Please design the tread for a driven wheel on an indoor sorting robot. It runs on a dry, hard deck at up to 2.5 m/s, over joints with 2 mm steps, and must grip in both directions.

The axle is 37.5 mm above the deck. The aluminium hub is 25 mm wide; z runs across it from the inner face. Its rim is 52 mm in diameter for the first and last 3 mm, with a ridge between them that grows from 59 mm at its sides to 59.7 in the middle. Twelve flutes of 5 mm diameter cross the ridge, centred on a 60 mm circle and widening by 2° toward both faces.

The wheel carries up to 210 N and passes 2.4 N m at peak. The tread must not creep round the hub or come off sideways. We build 8,000 wheels a year.

TPU grips a dry deck and wears well, and it can be injected straight onto the hub, which lies in the mould as an insert. That saves pressing and gluing.

The axle height sets the diameter at 75 mm, and the tread uses the hub's full 25 mm. Over the ridge 7.7 mm of TPU is left to soften the deck's joints.

The ridge locks the tyre sideways. Against turning, the TPU fills the twelve flutes, about 2.3 mm deep. Peak torque is 2.4 / 0.0287 = 84 N at their depth, or 7 N on each flank of 19 x 2.3 mm: 0.16 MPa, so the hold does not depend on the bond.

The tread falls 1° from the middle to each side. This is also the mould's draft, with the parting at mid-width. The edges are rounded at 3 mm.

The part in build123d (millimetres):

```python
"""Tyre."""

import math
from build123d import *

def tan(angle):
    return math.tan(math.radians(angle))


TYRE_D = 75
TYRE_W = 25
TYRE_EDGE_R = 3
HUB_D = 52
HUB_RIDGE_D = 59
HUB_RIDGE_R = 1
TYRE_LIP = 3
HUB_DRAFT = 2
FLUTES, FLUTE_D, FLUTE_PCD = 12, 5, 60  # across the hub's ridge; the tyre fills them and is keyed against turning


def turned(*profile):
    """A solid of revolution about z, from (radius, z) corners."""
    with BuildPart() as part:
        with BuildSketch(Plane.XZ):
            Polygon(*profile, align=None)
        revolve(axis=Axis.Z)
    return part.part


def hub_rim():
    """The face that the tyre is moulded on, as (radius, z), from the inner side of the wheel to the outer."""
    r, ridge, lean = HUB_D / 2, HUB_RIDGE_D / 2, tan(HUB_DRAFT)
    half = [(r, 0), (r + TYRE_LIP * lean, TYRE_LIP), (ridge, TYRE_LIP)]
    return [*half, (ridge + (TYRE_W / 2 - TYRE_LIP) * lean, TYRE_W / 2), *[(x, TYRE_W - z) for x, z in half[::-1]]]


def ridge_corners(section):
    return [v for v in section.vertices() if min(abs(v.Y - TYRE_LIP), abs(v.Y - TYRE_W + TYRE_LIP)) < 0.001]


def hub_flutes():
    """The room of the flutes across the ridge; each widens from the parting toward both faces."""
    waist, reach = FLUTE_D / 2, TYRE_W / 2 - TYRE_LIP + HUB_RIDGE_R
    mouth = waist + reach * tan(HUB_DRAFT)
    flute = turned((0, -reach), (mouth, -reach), (waist, 0), (mouth, reach), (0, reach))
    with BuildPart() as flutes:
        with Locations((0, 0, TYRE_W / 2)):
            with PolarLocations(FLUTE_PCD / 2, FLUTES, 180 / FLUTES):
                add(flute)
    return flutes.part


edge = TYRE_D / 2 - TYRE_W / 2 * tan(1)
with BuildPart() as tyre:
    with BuildSketch(Plane.XZ) as section:
        Polygon((edge, 0), (TYRE_D / 2, TYRE_W / 2), (edge, TYRE_W), *hub_rim()[::-1], align=None)
        fillet(ridge_corners(section), HUB_RIDGE_R)
        fillet([v for v in section.vertices() if abs(v.X - edge) < 0.01], TYRE_EDGE_R)
    revolve(axis=Axis.Z)
    add(hub_flutes())

result = tyre.part
```
